A wheelchair's armrest stays roughly level while the back reclines, because a tie rod at each side joins it to the seat. This is the rod's lower half.

At the bottom it turns on a fixed 12 mm pin, between a collar and a washer that stand 17.2 apart. The upper pin is 237 away and parallel. On it hangs a bought eye bolt M8, 125 long from the eye's centre, with 50 mm of thread and a lock nut. The fitter levels the armrest by changing the rod's length a few millimetres.

When a rider leans 600 N on the armrest's front, the rod is pressed with up to 2.3 kN, most at full recline. It's never pulled hard, since the armrest simply folds up. The rod is in view beside the seat. 6,000 a year.

The rod is pressed between two parallel pins. A straight round bar with a cross hole at one end and a thread at the other is the least work, so it is sawn from 17 mm free-cutting steel, reamed, tapped and blackened.

The diameter comes from the gap: 17 in 17.2 leaves 0.1 at each side, so the rod can't rattle along its pin. The 12 mm hole leaves 2.5 mm beside the pin. That would be little for a pulled rod, but here the pin presses on solid metal above it, over 185 mm² as the bar is round: 2,300 / 185 = 12 MPa.

The bar reaches 132 above the pin and 12 below. The eye then stands 105 out, with 20 mm of thread engaged in 30, which gives 10 mm of setting inward.

Against buckling, a rod of thread core over all 237 mm would hold 3.2 kN, 1.4 times the load.

The part in build123d (millimetres):

```python
"""Tie sleeve."""

import math
from functools import cache
from build123d import *

Y = Vector(0, 1, 0)
Z = Vector(0, 0, 1)
ADD = Mode.ADD
CUT = Mode.SUBTRACT
UPRIGHT = (Align.CENTER, Align.CENTER, Align.MIN)
PITCH = {3: 0.5, 4: 0.7, 5: 0.8, 6: 1, 8: 1.25, 10: 1.5, 14: 1.5}
CORE = {3: 2.5, 4: 3.3, 5: 4.2, 6: 5, 8: 6.8, 10: 8.5}
DRILL_POINT = 0.3  # height of a 118 degree point, in diameters
TIE_SLEEVE = (17, 132)
TIE_PIN_D = 12


def at(point, way=Z, x=None):
    """A place: its z axis along way."""
    return Location(Plane(origin=point, z_dir=way, x_dir=x))


def bosses(d, starts, way, length, mode=ADD, draft=0):
    with Locations([at(p, way) for p in starts]):
        if draft:
            Cone(d / 2, d / 2 - length * math.tan(math.radians(draft)), length, align=UPRIGHT, mode=mode)
        else:
            Cylinder(d / 2, length, align=UPRIGHT, mode=mode)


def holes(d, starts, way, depth):
    bosses(d, starts, way, depth, CUT)


def blind(d, starts, way, depth):
    """Drilled holes that end in the drill's point."""
    holes(d, starts, way, depth)
    with Locations([at(Vector(p) + way * depth, way) for p in starts]):
        Cone(d / 2, 0, DRILL_POINT * d, align=UPRIGHT, mode=CUT)


def tapped(d, starts, way, depth):
    """Blind threads, drilled three pitches deeper."""
    holes(d, starts, way, depth)
    blind(CORE[d], starts, way, depth + 3 * PITCH[d])


@cache
def make_tie_sleeve():
    d, length = TIE_SLEEVE
    with BuildPart() as part:
        bosses(d, [(0, 0, -12)], Z, length + 12)
        holes(TIE_PIN_D, [(0, -d, 0)], Y, 2 * d)
        tapped(8, [(0, 0, length)], -Z, 30)
    return part.part


result = make_tie_sleeve()
```
